Each RF input of our match network needs a grounded enclosure in which a board measures current and voltage. Worst case is 5 kW at 50 Ω: 10 A, 0.7 kV peak.

Measure from the jack's axis and the front panel's inner face. The jack's M16x1 thread reaches 10 mm inside. Its 7 mm contact runs back to a vertical 8 mm rod, 54 mm behind the face, which leaves through an 18 mm hole in the deck, 50 mm below the axis. A PTFE bush, 19.7 mm across and 8 mm high, stands on the deck and centres the rod. The board lies 12 mm above the axis, open to the contact; its M3 holes are 9.5 mm either side, 6 and 70 mm back. Two M4 screws come up through the deck straight below the axis, 26 and 70 mm back, and reach 6 mm above it.

Keep clear of the deck's front lip, 18 mm high, with screw tips 6 mm back; of screw tips 14 mm to the outer side; and of a motor bracket 80 mm back. 800 a year.

The enclosure has to hold the jack, guide the field and ground the board, so it is one block milled from 6061: 26 mm wide, 76 long and 62 high. The width leaves 1 mm to the screw tips at the side, the length 4 mm to the motor bracket.

An 18 mm wide trough, 21 mm deep, opens upward under the board. The contact has 5.5 mm of air to each side, where 0.7 kV needs under 1 mm. An 18 mm bore continues down round the rod: 60 x ln(18/8) = 49 Ω, close to the line's 50 Ω.

The front wall is 12 mm thick, so the jack's thread engages over its full 10 mm. The side walls are only 4 mm, so the board's M3 threads sit in the thick end walls.

A 20 mm counterbore, 8 mm deep, traps the bush against the deck. A notch 14 x 20 mm at the lower front clears the lip and its screws. Two M4 threads underneath hold the block down.

The model, in OpenSCAD:

```openscad
// Sensor housing. x counts from the jack's axis, y from the front panel's inner face,
// z from the deck's upper face; the jack's axis lies at z = 50.
// DECK_Z (the deck's underside) and JACK_Z are heights in the whole unit; FEED_Y counts from the panel's outer face.

$fn = 96;
eps = 0.01;

SIDES = [-1, 1];  // left and right of the jack's axis
T = 2;  // thickness of the front panel and of the deck
DECK_Z = 325;
JACK_Z = 377;
JACK_THREAD = 16;
SENSOR_W = 26;
SENSOR_L = 76;
SENSOR_H = 62;
SENSOR_NOTCH = [14, 20];
SENSOR_AXIS = JACK_Z - DECK_Z - T;
TROUGH = 18;  // 50 ohms round the feed rod
SENSOR_WALL = 12;
TROUGH_R = 4.5;
FEED_Y = 56;
FEED_BUSH_D = 20;
FEED_BUSH_H = 8;
LID_HOLES = [for (s = SIDES, y = [6, SENSOR_L - 6]) [s * 9.5, y]];
FOOT_HOLES = [[0, 26], [0, SENSOR_L - 6]];
LID_TAP = 6;
FOOT_TAP = 8;

feed = FEED_Y - T;
trough_floor = SENSOR_AXIS - TROUGH / 2;

module sensor_trough() {
    translate([-TROUGH / 2, SENSOR_WALL])
        offset(r = TROUGH_R)
            translate([TROUGH_R, TROUGH_R])
                square([TROUGH - 2 * TROUGH_R,
                        feed + TROUGH / 2 - SENSOR_WALL - 2 * TROUGH_R]);
}

module housing() {
    difference() {
        translate([-SENSOR_W / 2, 0, 0])
            cube([SENSOR_W, SENSOR_L, SENSOR_H]);

        // clears the deck's flange
        translate([-SENSOR_W / 2 - eps, -eps, -eps])
            cube([SENSOR_W + 2 * eps, SENSOR_NOTCH[0] + eps, SENSOR_NOTCH[1] + eps]);

        translate([0, 0, trough_floor])
            linear_extrude(SENSOR_H - trough_floor + eps)
                sensor_trough();

        // feed bore and the seat of its bush
        translate([0, feed, -eps]) {
            cylinder(d = TROUGH, h = trough_floor + 2 * eps);
            cylinder(d = FEED_BUSH_D, h = FEED_BUSH_H + eps);
        }

        // jack
        translate([0, -eps, SENSOR_AXIS])
            rotate([-90, 0, 0])
                cylinder(d = JACK_THREAD, h = SENSOR_WALL + 5 + eps);

        for (p = LID_HOLES)
            translate([p[0], p[1], SENSOR_H - LID_TAP])
                cylinder(r = 1.5, h = LID_TAP + eps);

        for (p = FOOT_HOLES)
            translate([p[0], p[1], -eps])
                cylinder(r = 2, h = FOOT_TAP + eps);
    }
}

housing();
```
